Four of these per drone join the landing struts to the skids; that makes 240 a year. The datum is the skid's axis.

The skid is a 20 mm carbon tube that runs through level. The strut, also 20 mm carbon, with a 16 mm bore, stands square to it but leans 18 degrees from vertical, and ends 11.7 mm from the skid's axis. It comes with a 3.3 mm rivet hole drilled through its inboard wall, 28 mm from that axis along the strut. Foam sleeves of 33 mm diameter cushion the skid further along, the nearest starting 28 mm from the tee's middle, so the ground lies 16.5 mm below the axis.

A hard landing brings 1.5 kN up each strut. The foam alone must not take all of it, because it sits too far out and would overbend the skid. The tee sees wet concrete, grit and knocks, and is never taken apart.

The load here is mostly compression. The strut's end is a ring of 113 mm², so 1.5 kN presses the seat with 13 MPa, which PA12 can take. Printing in nylon powder needs no tool for 240 a year, and nylon doesn't corrode against carbon as bare aluminium would.

Two crossing sleeves form the body: 26 mm across and 28 mm long on the skid, 25 mm across and 40 mm high on the strut. Both bores are 20.2 mm, for adhesive. The strut sits 28 mm deep, with a 3.3 mm hole for one rivet.

Underneath runs a keel 5 mm wide that reaches 15.5 mm down. Even with the tee leaning 18 degrees, it hangs 1 mm above the ground. The foam touches first, then the keel takes the load straight into the strut. It also wears before the sleeve's 2.9 mm wall does.

The model, in build123d:

```python
"""Skid tee."""

import math
from build123d import *

RIVET_HOLE = 3.3
BOND = 0.2  # play of a bonded tube seat, on the diameter
ARM_Z = 628
ROOT_H = 44
PLATE_T = 3
LOWER_Z = ARM_Z - ROOT_H / 2 - PLATE_T
SPLAY = 18
LEG_D = 20
LEG_SOCKET_FLOOR = 15
STRUT_L = 590
FOAM_D = 33
TEE_D = 26
SKID_TEE_W = 28
SKID_TEE_H = 40
SKID_RIVET = 28
SKID_KEEL = (5, 15.5)
SPLAY_COS = math.cos(math.radians(SPLAY))
SKID_Z = FOAM_D / 2
LEG_L = (LOWER_Z - SKID_Z) / SPLAY_COS
ON_Z = (Align.CENTER, Align.CENTER, Align.MIN)
UNDER_Z = (Align.CENTER, Align.CENTER, Align.MAX)


def across_y(x, z):
    """A place whose Z runs across the piece, along Y."""
    return Location((x, 0, z), (90, 0, 0))


LEG_SEAT = LEG_D + BOND

with BuildPart() as tee:
    Cylinder(TEE_D / 2, SKID_TEE_W, rotation=(0, 90, 0))
    Cylinder((TEE_D - 1) / 2, SKID_TEE_H, align=ON_Z)
    Box(SKID_TEE_W, *SKID_KEEL, align=UNDER_Z)
    Cylinder(LEG_SEAT / 2, SKID_TEE_W, rotation=(0, 90, 0), mode=Mode.SUBTRACT)
    with Locations((0, 0, LEG_L - LEG_SOCKET_FLOOR - STRUT_L)):
        Cylinder(LEG_SEAT / 2, SKID_TEE_H, align=ON_Z, mode=Mode.SUBTRACT)
    with Locations(across_y(0, SKID_RIVET)):
        Cylinder(RIVET_HOLE / 2, TEE_D, align=ON_Z, mode=Mode.SUBTRACT)

result = tee.part
```
